Outward-opening double doors on a substation need something to shut against where the two leaves meet. One part should serve three places in each module: the sill of the side doorway, its head, and the sill of the rear doorway.

- The leaves' backs lie 30 mm behind the doorway's face when shut. Their edges are 5 mm above the sill and 3 mm below the head.
- Behind the meeting edges runs a lip on one leaf. It leaves 30 mm free above the sill and 28 mm below the head.
- At the head, the stop also pushes back a safety pawl 103 mm from the doorway's middle. The pawl is 4 mm thick, and its nose must meet the same plane as the leaves.
- Wind of 1 kPa presses the leaves inward with up to 1.04 kN at one stop.
- It is outdoors, and shoes will knock it.
- Quantity: 360 a year.

With 28 mm free at the tighter place, a standard flat bar 25 mm high fits all three. It overlaps the leaves by 20 mm at the sill and 22 mm at the head, and stays at least 3 mm clear of the moving lip.

It is 400 mm long, centred on the doorway. So each leaf has nearly 200 mm to land on, and the bar reaches well past the pawl at 103 mm. A short block in the middle would miss the pawl and leave the lock blocked.

The bar is 8 mm thick. With the wind's force at its free edge, 1040 N x 25 mm = 26 N m, and 26,000 / (400 x 8² / 6) is about 6 MPa.

S235 flat bar is sawn to length and welded along its edge. Bar and weld are then painted, as bare S235 would rust outdoors. It has no holes and no hand, so it can be fitted either way round.

CAD program (build123d, mm):

```python
"""Door keeper. The leaves shut against its face at y = 0, which lies 30 mm behind the doorway's face.
x is 0 at the doorway's middle, z at the bar's lower edge: on the sill, or 25 mm below the head."""

from build123d import *

KEEPER_L = 400
KEEPER_T = 8
KEEPER_H = 25
PLANES = {"x": Plane.YZ, "y": Plane.XZ, "z": Plane.XY}


def outline(*points, radius=0):
    with BuildSketch() as sketch:
        Polygon(*points, align=None)
        if radius:
            fillet(sketch.vertices(), radius)
    return sketch.sketch


def rectangle(u0, u1, v0, v1, radius=0):
    return outline((u0, v0), (u1, v0), (u1, v1), (u0, v1), radius=radius)


def prism(sketch, axis, start, end, mode=Mode.ADD):
    """Extrudes a sketch along x (drawn in y, z), y (in x, z) or z (in x, y)."""
    way = Vector(*(float(axis == name) for name in "xyz"))
    extrude(Pos(way * start) * (PLANES[axis] * sketch), end - start, dir=way, mode=mode)


def block(x0, x1, y0, y1, z0, z1, mode=Mode.ADD):
    prism(rectangle(x0, x1, y0, y1), "z", z0, z1, mode)


with BuildPart() as part:
    block(-KEEPER_L / 2, KEEPER_L / 2, 0, KEEPER_T, 0, KEEPER_H)

result = part.part
```
